This cover closes the front of a twin-cylinder air actuator and takes all its connections. Positions are (x, z) in mm from the middle of the joint face's lower edge.

- Body: 65 × 37 face; 18 mm bores at (±15, 16); air passages of 3.2 at (±23, 28).
- A 1.5 mm rubber gasket in a 1.2 mm deep recess of the body seals the joint. It has holes of 19.2 at the bores and 5.5 at (±22.5, 28), with 2.5 of rubber outside them.
- Each port feeds the bore and the passage on its own side.
- R1/8 fittings in front, in line with the passages; studs need 7.4 of full thread. M5 fittings at the sides serve the same ports.
- Stop bolts M10×1 at (±13.75, 16), adjusted from the front; one at a time is pushed outward with 509 N. Each has a lock nut on a 16 mm seal washer against the cover.
- M4 cap screws at (±11, 31) and (±25.5, 4.5).
- A 1 mm plate may close the top, with M1.6 × 3 screws at x ±24.5.
- Switch grooves pass at (±30, 23) and (±30, 11); the switches slide in from the body's other end.
- Thickness up to 15 mm; air at 1 MPa; 40,000 a year.

Die casting in A380 puts the air ways in for nothing. A channel 3 mm wide and 3 mm deep in the joint face runs from each passage to the edge of its bore. The R1/8 hole is 10.8 mm deep in a 12 mm cover, so it breaks into that channel by itself.

The 12 mm also gives the stop bolts a long thread for their 509 N. Stop holes, front ports and screw holes are cored under size and finished by drilling and tapping.

Pockets from the joint face and one from the top keep the walls even, which limits porosity. The castings are impregnated, then nickel plated. The plate closes the top pocket and bears no pressure.

The ports are the tight spot. They have 1.6 mm of wall at the upper switch groove, and 0.7 mm under the plate screw's pilot hole. R1/8 fittings must therefore be tightened gently, to 3 to 5 N m.

The model, in build123d:

```python
"""Port cover. The origin is the middle of the outer face's lower edge; the joint face is at y = 12."""

from math import radians, tan
from build123d import *

WIDTH = 65
HEIGHT = 37
PORT_COVER_T = 12
EDGE = 0.8
BREAK = 0.3
DRILL_POINT = 140
BORE_X = 15
BORE_Z = 16
GROOVE_D, GROOVE_SLOT, GROOVE_X, GROOVE_ZS = 4.2, 3.2, 30, (23, 11)  # C-slots for 4 mm round cylinder switches
GROOVE_PLAY = 0.6  # the grooves are this much narrower at the joint face, for wall beside the ports
M4_CLEAR = 4.5
END_PORT = (9.728, 9.3, 8.6, 10.8)  # ISO 7-1 Rp1/8: 7.4 of full thread for the longest R1/8 stud, the tap's lead and a flat floor
SIDE_PORT = (5, 7, 4.2, 8.5)  # M5x0.8, through into the end port
OUTSIDE_DRAFT = 1
GROOVE_DRAFT = 1.5
POCKET_DRAFT = 3
CAST_STOCK = 0.5
CAST_CORNER = 0.8
PORT_X, PORT_Z = 23, 28
SIDE_PORT_Y, SIDE_PORT_Z = 6.5, 30
SPOT_FACE_D, SPOT_FACE_DEPTH = 8, 0.3  # a flat seat for each side port's gasket
SIDE_PORT_X = WIDTH / 2 - SPOT_FACE_DEPTH
UPPER_SCREW, LOWER_SCREW = (11, 31), (25.5, 4.5)
SEAT_D, SEAT_DEPTH = 8.2, 4.2  # for ISO 4762 M4
CORED_SCREW_D, CORED_STOP_D, CORED_PORT_D, CORE_WEB = 4, 8.5, 8, 1  # cast under size with a web, and drilled out
POCKET_FLOOR, TOP_POCKET, TOP_POCKET_DEPTH = 3.5, (11, 6), 15  # pockets that keep the walls even
FOOT_POCKET, FOOT_POCKET_Z, WEB_POCKET, WEB_POCKET_Z = (18, 4), 4.5, (9, 5), 13.5
ARC_POCKET_R, ARC_POCKET_W, ARC_POCKET_ANGLES = 8, 3, (-80, 20)  # round the stop threads, inside the gasket's rings
TRANSFER_X = 22.5
CHANNEL_W, FEED_END, FEED_DEPTH = 3, (19, 22), 3  # in the port cover's joint face, from each port to its front chamber
PLATE_RIM = 1.2
PORT_PLATE_T = 1  # closes a cored pocket, and bears no pressure
PORT_COVER_TOP = HEIGHT - PORT_PLATE_T
PLATE_SCREW_X = 24.5
PORT_PLATE_SCREW = (1.6, 0.35, 3, 1.45)  # short, as it stands over an end port
PILOT_CLEAR = 0.5
STOP_X = 13.75
STOP_D = 10
SIDES = (-1, 1)


def both_sides(x, z):
    return [(side * x, z) for side in SIDES]


PORTS = both_sides(PORT_X, PORT_Z)
STOPS = both_sides(STOP_X, BORE_Z)
GROOVES = [at for z in GROOVE_ZS for at in both_sides(GROOVE_X, z)]
COVER_SCREWS = both_sides(*UPPER_SCREW) + both_sides(*LOWER_SCREW)
FRONT = (0, -1, 0)
REAR = (0, 1, 0)
DOWN = (0, 0, -1)


def facing(origin, out, x_dir=None):
    """A place whose z points out of a face."""
    return Location(Plane(origin, x_dir=x_dir or (REAR if out[0] else (1, 0, 0)), z_dir=out))


def half_section(points, plane=Plane.XZ):
    """The sketch of a turned shape, from (radius, z) corners."""
    with BuildSketch(plane) as sketch:
        with BuildLine():
            Polyline(*points, close=True)
        make_face()
    return sketch.sketch


def point_length(d):
    return d / 2 / tan(radians(DRILL_POINT / 2))


def hole_shape(steps, mouth=0, pointed=True):
    """What drills and taps take out below z = 0: (diameter, depth) steps, with a chamfer at the mouth."""
    corners, z = [(0, 0)], 0
    if mouth:
        corners, z = [(0, 0), (steps[0][0] / 2 + mouth, 0)], -mouth
    for d, depth in steps:
        corners += [(d / 2, z), (d / 2, -depth)]
        z = -depth
    with BuildPart() as hole:
        revolve(half_section([*corners, (0, z - pointed * point_length(steps[-1][0]))]), Axis.Z)
    return hole.part


def tapped(sizes, pointed=True):
    return hole_shape([sizes[:2], sizes[2:]], BREAK, pointed)


def drill(shape, places):
    with Locations(*places):
        add(shape, mode=Mode.SUBTRACT)


def blank_outline():
    with BuildSketch() as sketch:
        Rectangle(WIDTH, HEIGHT, align=(Align.CENTER, Align.MIN))
        chamfer(sketch.vertices(), EDGE)
    return sketch.sketch


def switch_grooves(play=0):
    with BuildSketch() as sketch:
        with Locations(*GROOVES):
            Circle((GROOVE_D + play) / 2)
        with Locations(*[at for z in GROOVE_ZS for at in both_sides(WIDTH / 2, z)]):
            Rectangle(WIDTH - 2 * GROOVE_X, GROOVE_SLOT + play)
    return sketch.sketch


def tapered(sketch, way, depth, angle=POCKET_DRAFT, corner=0):
    """A shape that draws out of the die: it narrows from the sketch along its way, and its tip may be rounded."""
    with BuildPart() as shape:
        extrude(sketch, depth, dir=way)
        walls = shape.faces().filter_by(lambda face: abs(face.normal_at().dot(Vector(way))) < 0.5)
        draft(walls, Plane(sketch.faces()[0].center(), z_dir=way), angle)
        if corner:
            fillet(shape.edges().group_by(Axis((0, 0, 0), way))[-1], corner)
    return shape.part


def core_out(sketch, way, depth, angle=POCKET_DRAFT, corner=0):
    for face in sketch.faces():
        add(tapered(face, way, depth, angle, corner), mode=Mode.SUBTRACT)


def slots(ends, width):
    """Round-ended slots, each between two centres."""
    with BuildSketch() as sketch:
        for a, b in ends:
            SlotCenterPoint((Vector(a) + Vector(b)) / 2, b, width)
    return sketch.sketch


def circles(places, d):
    with BuildSketch() as sketch, Locations(*places):
        Circle(d / 2)
    return sketch.sketch


def open_seats(screw, edge_z, d):
    """A pair of screw seats that run out to the cover's edge."""
    return slots(zip(both_sides(*screw), both_sides(screw[0], edge_z)), d)


def plate_rebate(thickness, top):
    """The room between a cover's two rims."""
    foot, rise = WIDTH / 2 - PLATE_RIM, HEIGHT - top
    with BuildPart() as rebate:
        with BuildSketch(Plane.XZ.offset(-thickness - CAST_STOCK)):
            Polygon(*both_sides(foot, top), *both_sides(foot + rise * tan(radians(POCKET_DRAFT)), HEIGHT)[::-1], align=None)
        extrude(amount=thickness + 2 * CAST_STOCK)
    return rebate.part


def cover_casting(thickness, top, outer_y, screws, seat_depth, groove_play=0):
    """The body's outline with draft, the plate's rebate, cored screw holes and a pocket in the foot."""
    parting = Plane.XZ.offset(-thickness - CAST_STOCK)
    depth = thickness + CAST_STOCK - outer_y
    grooves = switch_grooves(groove_play + 2 * depth * tan(radians(GROOVE_DRAFT)))
    with BuildPart() as casting:
        add(tapered(parting * blank_outline(), FRONT, depth, OUTSIDE_DRAFT))
        core_out(Plane.XZ.offset(-outer_y) * grooves, REAR, depth, GROOVE_DRAFT)
        add(plate_rebate(thickness, top), mode=Mode.SUBTRACT)
        core_out(parting * circles(screws, CORED_SCREW_D), FRONT, thickness + CAST_STOCK - seat_depth - CORE_WEB, corner=CAST_CORNER)
        with BuildSketch(parting, mode=Mode.PRIVATE) as pocket, Locations((0, FOOT_POCKET_Z)):
            SlotOverall(*FOOT_POCKET)
        core_out(pocket.sketch, FRONT, thickness + CAST_STOCK - POCKET_FLOOR, corner=CAST_CORNER)
    return casting.part


def top_pocket():
    with BuildSketch(Plane.XY.offset(PORT_COVER_TOP)) as pocket, Locations((0, PORT_COVER_T / 2)):
        SlotOverall(*TOP_POCKET)
    return tapered(pocket.sketch, DOWN, TOP_POCKET_DEPTH, corner=CAST_CORNER)


def port_cover_casting():
    """With stock on both faces."""
    parting_y = PORT_COVER_T + CAST_STOCK
    outer, parting = Plane.XZ.offset(CAST_STOCK), Plane.XZ.offset(-parting_y)
    with BuildPart() as casting:
        add(cover_casting(PORT_COVER_T, PORT_COVER_TOP, -CAST_STOCK, COVER_SCREWS, SEAT_DEPTH, -GROOVE_PLAY))
        add(top_pocket(), mode=Mode.SUBTRACT)
        for seats in (circles(both_sides(*UPPER_SCREW), SEAT_D), open_seats(LOWER_SCREW, 0, SEAT_D)):
            core_out(outer * seats, REAR, CAST_STOCK + SEAT_DEPTH)
        core_out(outer * circles(PORTS, CORED_PORT_D), REAR, parting_y - FEED_DEPTH - CORE_WEB, corner=CAST_CORNER)
        for face, way in ((outer, REAR), (parting, FRONT)):
            core_out(face * circles(STOPS, CORED_STOP_D), way, CAST_STOCK + (PORT_COVER_T - CORE_WEB) / 2, corner=CAST_CORNER)
        # Each port opens into a channel, which feeds the body's passage behind it and its own front chamber
        feeds = slots(zip(both_sides(TRANSFER_X, PORT_Z), both_sides(*FEED_END)), CHANNEL_W)
        core_out(parting * feeds, FRONT, CAST_STOCK + FEED_DEPTH, corner=CAST_CORNER)
        with BuildSketch(parting, mode=Mode.PRIVATE) as pockets:
            SlotArc(Edge.make_circle(ARC_POCKET_R, Plane((BORE_X, BORE_Z, 0)), *ARC_POCKET_ANGLES), ARC_POCKET_W)
            mirror(about=Plane.YZ)
            with Locations((0, WEB_POCKET_Z)):
                SlotOverall(*WEB_POCKET, rotation=90)
        core_out(pockets.sketch, FRONT, parting_y - POCKET_FLOOR, corner=CAST_CORNER)
    return casting.part


def plate_pilots(thickness, screw):
    _, _, length, pilot = screw
    drill(hole_shape([(pilot, length + PILOT_CLEAR)], pointed=False), [(*at, HEIGHT) for at in both_sides(PLATE_SCREW_X, thickness / 2)])


with BuildPart() as cover:
    add(port_cover_casting())
    split(bisect_by=Plane.XZ.offset(-PORT_COVER_T))
    split(bisect_by=Plane.XZ, keep=Keep.BOTTOM)
    drill(hole_shape([(M4_CLEAR, PORT_COVER_T)]), [facing((x, 0, z), FRONT) for x, z in COVER_SCREWS])
    drill(hole_shape([(STOP_D, PORT_COVER_T)], BREAK), [facing((x, 0, z), FRONT) for x, z in STOPS])
    drill(tapped(END_PORT, pointed=False), [facing((x, 0, z), FRONT) for x, z in PORTS])
    for shape, x in ((hole_shape([(SPOT_FACE_D, SPOT_FACE_DEPTH)], pointed=False), WIDTH / 2), (tapped(SIDE_PORT), SIDE_PORT_X)):
        drill(shape, [facing((side * x, SIDE_PORT_Y, SIDE_PORT_Z), (side, 0, 0)) for side in SIDES])
    plate_pilots(PORT_COVER_T, PORT_PLATE_SCREW)

result = cover.part
```
